The first gear on the drive motor of a small floor robot; each robot has two, so 400,000 are needed a year.

- Motor shaft: 2 mm, knurled, ending 8 mm from the motor's face. Speed is 4,900 rpm.
- The shaft's rear end carries a magnet ring for speed sensing, so it can't be supported while this part is pressed on. The pressing force must stay low.
- Mating gear: 20 teeth, module 0.6, 20° pressure angle, profile shift -0.35. Its axis is 9 mm away and its teeth lie 3.7 to 6.3 mm from the motor's face.
- Ratio 2 to 1.
- Peak torque 12 mN m, with frequent reversals.
- The case wall fills the first 2 mm from the motor's face.
- It runs in a greased, closed case.

The unsupported magnet ring settles the material. A metal pinion would need a hard push against the shaft's tail; moulded acetal yields over the knurl and goes on gently. It also runs quietly against its mate.

Half of 20 teeth gives 10, and 0.6 × (10 + 20) / 2 = 9 mm confirms the spacing. So few teeth would be thin at the root, so the profile is shifted out by 0.35 module, matching the other gear. That leaves 1.5 mm of material between tooth root and bore.

The bore is 1.97 mm for a press fit. The teeth run from 3.4 to 7.4 mm, which covers the mating gear at both ends and gives 4 mm of grip. At 3 mm pitch radius, 12 mN m is a 4 N tooth force. Over 2.6 mm of face, with a form factor of 0.25, it bends the tooth to about 10 MPa.

The model, in CadQuery:

```python
"""Wheel pinion."""

import math
import cadquery as cq

SIDES = (-1, 1)
WHEEL_STAGES = ((0.6, 10, 20), (0.5, 12, 36), (0.6, 12, 38), (0.7, 12, 36))
SHIFT, BACKLASH = 0.35, 0.12


def sin(degrees):
    return math.sin(math.radians(degrees))


def cos(degrees):
    return math.cos(math.radians(degrees))


def tan(degrees):
    return math.tan(math.radians(degrees))


def polar(radius, angle):
    return radius * cos(angle), radius * sin(angle)


def tip_radius(module, count, shift):
    return module * (count / 2 + 1 + shift - 0.15 * (shift > 0))


def teeth(plane, module, count, shift):
    """Involute gear of 20 degrees with a tooth on +x. Pinions are shifted out; wheels give the backlash."""
    pitch = module * count / 2
    base, root, tip = pitch * cos(20), pitch - module * (1.25 - shift), tip_radius(module, count, shift)
    thick = module * (math.pi / 2 + 2 * shift * tan(20)) - BACKLASH * (shift <= 0)
    involute = lambda a: math.tan(a) - a
    half = lambda r: math.degrees(thick / 2 / pitch + involute(math.radians(20)) - involute(math.acos(base / max(r, base))))
    radii = (root, (max(root, base) + tip) / 2 - 0.15 * module, tip)
    outline = plane.moveTo(*polar(root, half(root) - 360 / count))
    for k in range(count):
        at = 360 * k / count
        rising, falling = [[polar(r, at + side * half(r)) for r in radii] for side in SIDES]
        outline = (
            outline.lineTo(*rising[0])
            .threePointArc(rising[1], rising[2])
            .lineTo(*falling[2])
            .threePointArc(falling[1], falling[0])
        )
    return outline.close()


module, count, _ = WHEEL_STAGES[0]
shaft, (low, high) = 1.97, (3.4, 7.4)

gear = teeth(cq.Workplane("XY", origin=(0, 0, low)), module, count, SHIFT).extrude(high - low)
bore = cq.Workplane("XY", origin=(0, 0, low)).circle(shaft / 2).extrude(high - low)

result = gear.cut(bore)
```
